Floor of a benchtop bath circulator's cabinet; it carries the refrigeration. Positions in mm from its centre: x right, y rear.

- **Below:** the end panels' sills, 26 wide, and the side panels' flanges, 20 wide. M4 screws rise through them at (±48, ±194.5), (±84, 0) and (±84, ±120).
- **Feet:** M6 studs at (±80, ±192), 82 N each with the bath full
- **Compressor:** 7.9 kg, vibrating, on four M6 mounts at x ±51, y −62.5 and 102.5. It stays in place when the cabinet is lifted by its end panels.
- **Condenser:** feet with pilot holes for 4.2 tapping screws, at x 54.1 and −73.3, y −174 and −140
- **M4 studs:** drier clip (84, −25), capillary post (76.8, 104), earths (20, −5 and −30; 180)
- **Rear panel's nuts:** 7.9 across, at x 0 and ±85.5, 9.5 above the pan's underside, reaching in to y 203.8
- **Room:** 191 × 411.5
- Indoors, some condensation; 2,000 a year

The pan has to hold a vibrating 7.9 kg compressor between two sills, and take screws from beneath once the cabinet is full.

It is laser cut from 1.9 mm galvanised sheet, which resists condensation without painting, and its four edges are bent up to 13 mm. The two long edges make it about twenty times as stiff along its length as the flat sheet would be. Reliefs of 4.75 mm at the corners keep the bends from tearing.

At 190 × 410 mm it drops between the panels with at least 0.5 mm to spare on each side.

Nuts for the feet and the M4 screws are pressed into the floor, as are the studs for compressor, clip, post and earths, so nobody has to hold a nut under the compressor. The condenser's four holes are plain, 4.5 mm, because its screws bite in its own feet.

Three notches, the middle one 22 mm wide, interrupt the rear edge. Without them that edge would run into the rear panel's lower nuts.

The part in CadQuery (millimetres):

```python
"""Base pan."""

import cadquery as cq

SIDES = (1, -1)
SHEET = 1.21
PLATE = 1.9
CLEAR = {3: 3.4, 3.5: 3.8, 4: 4.5, 6: 6.6}
CLINCH = {3: (4.2, 6.3, 1.5), 4: (5.4, 7.9, 2), 6: (8.7, 11, 4)}  # shank, body, height
PLAY = 0.2
HALF_D = 207
BASE_W, BASE_D, BASE_H = 190, 410, 13
FEET = [(sx * 80, sy * 192) for sy in SIDES for sx in SIDES]
END_SCREW_Y = 194.5
SILL_SCREW_X = 48
SIDE_SCREW_X, SIDE_SCREW_YS = 84, (-120, 0, 120)
BASE_SCREWS = [(sx * SILL_SCREW_X, sy * END_SCREW_Y) for sy in SIDES for sx in SIDES] + [(s * SIDE_SCREW_X, y) for s in SIDES for y in SIDE_SCREW_YS]
SERVICE_Z = 115.5
SERVICE_SCREWS = [(x, SERVICE_Z + s * 91.3) for s in SIDES for x in (-85.5, 0, 85.5)]
BASE_EARTHS = [(20, 180), (-5, 180), (-30, 180)]
FIN = 0.2
FIN_PITCH = 2.8
FINS = 46
PACK_X = ((FINS - 1) * FIN_PITCH + FIN) / 2
CONDENSER_Y = -174
END_FOOT_X = -9
END_FOOT_YS = (0, 34)
CONDENSER_FEET = [(x + END_FOOT_X, CONDENSER_Y + y) for x in (PACK_X, -PACK_X - SHEET) for y in END_FOOT_YS]
POT_Y = 20
MOUNTS = [(sx * 51, sy * 82.5) for sy in SIDES for sx in SIDES]
DRIER_L = 90
DRIER_X = 84
DRIER_Y = -70
CAPILLARY_D = 2
CAPILLARY_PITCH = 2.4
CAPILLARY_TURNS = 6.25
CAPILLARY_Y = 104
BUNDLE_W = int(CAPILLARY_TURNS) * CAPILLARY_PITCH + CAPILLARY_D
DRIER_CLIP, TIE_POST = (DRIER_X, DRIER_Y + DRIER_L / 2), (DRIER_X - (BUNDLE_W - CAPILLARY_D) / 2, CAPILLARY_Y)


def block(xs, ys, zs):
    """A box between the given faces."""
    return (
        cq.Workplane("XY")
        .box(*(abs(v[1] - v[0]) for v in (xs, ys, zs)))
        .translate(tuple(sum(v) / 2 for v in (xs, ys, zs)))
    )


def folded(plane, x, h, t, reach):
    """A sheet with two edges bent up at -x and x, reaching both ways from the plane; bends have an inside radius of t."""
    return (
        cq.Workplane(plane)
        .moveTo(-x, h)
        .lineTo(-x, 2 * t)
        .tangentArcPoint((2 * t, -2 * t))
        .lineTo(x - 2 * t, 0)
        .tangentArcPoint((2 * t, 2 * t))
        .lineTo(x, h)
        .lineTo(x - t, h)
        .lineTo(x - t, 2 * t)
        .tangentArcPoint((-t, -t))
        .lineTo(-x + 2 * t, t)
        .tangentArcPoint((-t, t))
        .lineTo(-x + t, h)
        .close()
        .extrude(reach, both=True)
    )


def pan(w, l, h, t):
    """A sheet on z = 0 with four edges bent up, closed corners and corner reliefs."""
    x, y, relief = w / 2, l / 2, 2.5 * t
    tray = folded("XZ", x, h, t, y - relief).union(folded("YZ", y, h, t, x - relief))
    for s in SIDES:
        tray = tray.union(block((-x, x), (s * y, s * (y - t)), (relief, h)))
        tray = tray.union(block((s * x, s * (x - t)), (t + PLAY - y, y - t - PLAY), (relief, h)))
    return tray


base = (
    pan(BASE_W, BASE_D, BASE_H, PLATE)
    .copyWorkplane(cq.Workplane("XY"))
    .pushPoints(FEET).circle(CLINCH[6][0] / 2).cutBlind(PLATE)
    .pushPoints(BASE_SCREWS).circle(CLINCH[4][0] / 2).cutBlind(PLATE)
    .pushPoints([(x, y + POT_Y) for x, y in MOUNTS]).circle(6 / 2).cutBlind(PLATE)
    .pushPoints([DRIER_CLIP, TIE_POST]).circle(4 / 2).cutBlind(PLATE)
    .pushPoints(CONDENSER_FEET).circle(CLEAR[4] / 2).cutBlind(PLATE)
    .pushPoints(BASE_EARTHS).circle(4 / 2).cutBlind(PLATE)
)
for x, _ in SERVICE_SCREWS[3:]:  # notches for the rear panel's lower nuts
    base = base.cut(block((x - 11, x + 11), (BASE_D / 2 - 2.5 * PLATE, HALF_D), (0, BASE_H)))

result = base
```
